A soft silicone hand is held at its wrist between two strips. Yours is the upper one, on the palm side.

Heights are from the top of the flat steel arm it is screwed to (z = 0), lengths from the wrist's edge (y = 0, fingers positive). The arm is 10 mm wide and ends at y = -6. Three M4 screws with 8 mm heads stand at y = -11, -36 and -56. The palm's face is at z = 2.5, and its raised emblem leaves y = 0 to 20 free.

With only the front screw loosened, the hand must slide out forwards. Tightened, the part has to hold the hand against being pulled or knocked, without piercing a skin 1.5 mm thick. It lives in and out of 78 °C water. Ten a year.

The part works as a spring: nearly slack with the front screw loose, pressing with it tight. That asks for hard stainless, so it is 301 strip, 10 x 1 mm, laser-cut and joggled on the brake.

The joggle lifts the underside from the arm to z = 2.1, so it lies 0.4 mm into the skin when tight. It rises at 20° between about y = -6 and 0, just ahead of the front screw's head, which ends at y = -7. The inside bend radius is 4 mm, because hard strip cracks in a tight bend.

The tip is round and reaches 15 mm over the wrist, short of the emblem. With the front screw out of grip, the strip flexes up from the screw at y = -36 and lets the hand go.

The screws pass through 4.5 mm slots. Further holes of that width stand between them and over the wrist.

The model, in CadQuery:

```python
"""Jaw. Springs on the palm side of the wrist; z = 0 is the face that lies on the arm."""

import math
import cadquery as cq

MESH_T = 2
SKIN = 1.5  # silicone on each face of the mesh
HAND_T = MESH_T + 2 * SKIN
SEAT_DEPTH = 0.4
STRIP_W, HOLE = 10, 4.5
JAW_T, STRIP_T = 1, 2  # the upper jaw is hard spring strip; arm and lower jaw come from one sheet
JAW_BEND_R = 4 * JAW_T  # inside
JAW_SQUEEZE, LOWER_JAW_SQUEEZE = 0.4, 0.1  # the jaws lie so far in the skin, and pinch the wrist with about 30 N
ARM_FOOT = SEAT_DEPTH + LOWER_JAW_SQUEEZE - HAND_T / 2  # z of the arm's underside, on which the flat lower jaw lies
ARM_TOP = ARM_FOOT + STRIP_T
JOGGLE_AT, JOGGLE_ANGLE = -0.3, 20
JOGGLE_H = HAND_T / 2 - JAW_SQUEEZE - ARM_TOP
JOGGLE_FOOT = JOGGLE_AT - JOGGLE_H / math.tan(math.radians(JOGGLE_ANGLE))
SCREWS_AT = (-11, -36, -56)  # the first shuts the jaws; the other two hold the strips together, and stand in the ends of the arm's slots
JAW_TIP = 10
JAW_TAIL = -59
SHARED_CUTS = [(-28, -28), (SCREWS_AT[1], -39.5)]  # (from, to): centres of a slot's ends; a hole if they are the same
JAW_CUTS = [(JAW_TIP, JAW_TIP), (0, 0), (-6, -17.5), *SHARED_CUTS, (-46, JAW_TAIL)]


def strip_plan(front, back, cuts):
    """A strip along y between the centres of its round ends, with its holes and slots."""
    plan = (
        cq.Workplane("XY")
        .center(0, (front + back) / 2)
        .slot2D(front - back + STRIP_W, STRIP_W, 90)
        .extrude(STRIP_W, both=True)
    )
    for start, end in cuts:
        cut = cq.Workplane("XY").center(0, (start + end) / 2)
        if start == end:
            cut = cut.circle(HOLE / 2)
        else:
            cut = cut.slot2D(start - end + HOLE, HOLE, 90)
        plan = plan.cut(cut.extrude(STRIP_W, both=True))
    return plan


def strip_side(corners, thickness, radius):
    """A strip with a joggle up, seen from the side: corners are (y, z) on its middle line."""
    dz = thickness / 2
    dy = dz * math.tan(math.radians(JOGGLE_ANGLE / 2))
    under = [(y + dy, z - dz) for y, z in corners]
    upper = [(y - dy, z + dz) for y, z in corners]

    def bends(first, second):
        return cq.selectors.NearestToPointSelector((0, *first)) + cq.selectors.NearestToPointSelector((0, *second))

    return (
        cq.Workplane("YZ")
        .polyline(under + upper[::-1])
        .close()
        .extrude(STRIP_W, both=True)
        .edges(bends(upper[1], under[2]))
        .fillet(radius)
        .edges(bends(under[1], upper[2]))
        .fillet(radius + thickness)
    )


low, high = JAW_T / 2, JAW_T / 2 + JOGGLE_H
side = strip_side([(JAW_TAIL - STRIP_W, low), (JOGGLE_FOOT, low), (JOGGLE_AT, high), (JAW_TIP + STRIP_W, high)], JAW_T, JAW_BEND_R)
plan = strip_plan(JAW_TIP, JAW_TAIL, JAW_CUTS)

result = side.intersect(plan)
```
